- Layer between a pump's steel key panel and its coloured keypad film. It bonds the two, keeps drips out of the display openings and lets the light through.
- Datum: middle of the keypad, which is 120 x 70 mm with 5 mm corners.
- Panel openings to seal: 51.1 x 19.8 at (-18.5, 12.5); 3.8 mm holes at (36.5, 6.5), (36.5, 12.5), (36.5, 18.5), (-24.5, -16) and (-24.5, -22).
- Keys that must move freely: 10.5 x 16.5 at (13.5, 12.5); 13 mm round at (46, 12.5) and (-14.5, -19); 12 mm square at x 6, 20 and 34, y -19.
- The keypad must also be free to bend beside each key.
- Heights: button tops stand 1.0 mm above the steel. The keypad is hollow by 0.35 mm under each key and should clear the buttons by 0.1 mm.
- Wiped with 70% ethanol, 0 to 40 °C.
- Quantity: 2,000 a year.

This layer must close the display openings yet stay away from the keys. I make it a clear, self-adhesive PET sheet, solid over the display and lamps and cut out round the keys. The shape is flat, so one steel-rule die cuts it.

The heights give the thickness: 1.0 + 0.1 - 0.35 = 0.75 mm.

The cut-outs are 4 mm larger than the keys. The three square keys are only 2 mm apart, so they share one opening of 44 x 16 mm.

The other three keys sit close to a display or lamp opening. Centred on the key, the cut-out beside the display would start at x 6.25, while the panel's opening reaches 7.05, and the seal would be broken. These cut-outs are therefore moved 2 mm away, which leaves 4 mm free on the key's far side but none on the near side: there the keypad is bonded right up to the key's edge, and these three keys tip down from that edge instead of sinking evenly. That misses the need to bend beside each key. The three keys, with their buttons and the holes for them in the steel, must move 2 mm the same way, to x 15.5, 48 and -12.5; the cut-outs stay as drawn and then leave 2 mm free all round. The narrowest strip left to bond to the steel is 1.1 mm, between a lamp hole and a round key.

The part in CadQuery (millimetres):

```python
"""Window film. The keypad's clear, self-adhesive under-layer: it seals the windows and leaves the keys free."""

import cadquery as cq

PAD = (120, 70)
PAD_R = 5
SPACER_T = 0.75
UPPER_ROW, LOWER_ROW = 12.5, -19
ARROWS_AT = (13.5, UPPER_ROW)
ARROWS = (10.5, 16.5)
ROUND_KEY = 13
SQUARE_KEY = 12
KEY_PITCH = 14
KEY_R = 1.5
ROUND_KEYS = [(46, UPPER_ROW), (-14.5, LOWER_ROW)]
SQUARE_KEYS = [(6 + KEY_PITCH * k, LOWER_ROW) for k in range(3)]
FREE = 2  # the film is unglued so far round each key; next to a window the room is shifted as far away from it
ROUND_ROOM, ROUND_ROOMS = ROUND_KEY + 2 * FREE, [(x + FREE, y) for x, y in ROUND_KEYS]
SQUARE_ROOMS = [((ARROWS_AT[0] + FREE, UPPER_ROW), [side + 2 * FREE for side in ARROWS]),
                (SQUARE_KEYS[1], [span + SQUARE_KEY + 2 * FREE for span in (2 * KEY_PITCH, 0)])]

film = (
    cq.Workplane("XY")
    .rect(*PAD)
    .extrude(SPACER_T)
    .edges("|Z")
    .fillet(PAD_R)
)
film = film.cut(cq.Workplane("XY").pushPoints(ROUND_ROOMS).circle(ROUND_ROOM / 2).extrude(SPACER_T))
for place, size in SQUARE_ROOMS:
    room = cq.Workplane("XY").center(*place).rect(*size).extrude(SPACER_T).edges("|Z").fillet(KEY_R)
    film = film.cut(room)

result = film
```
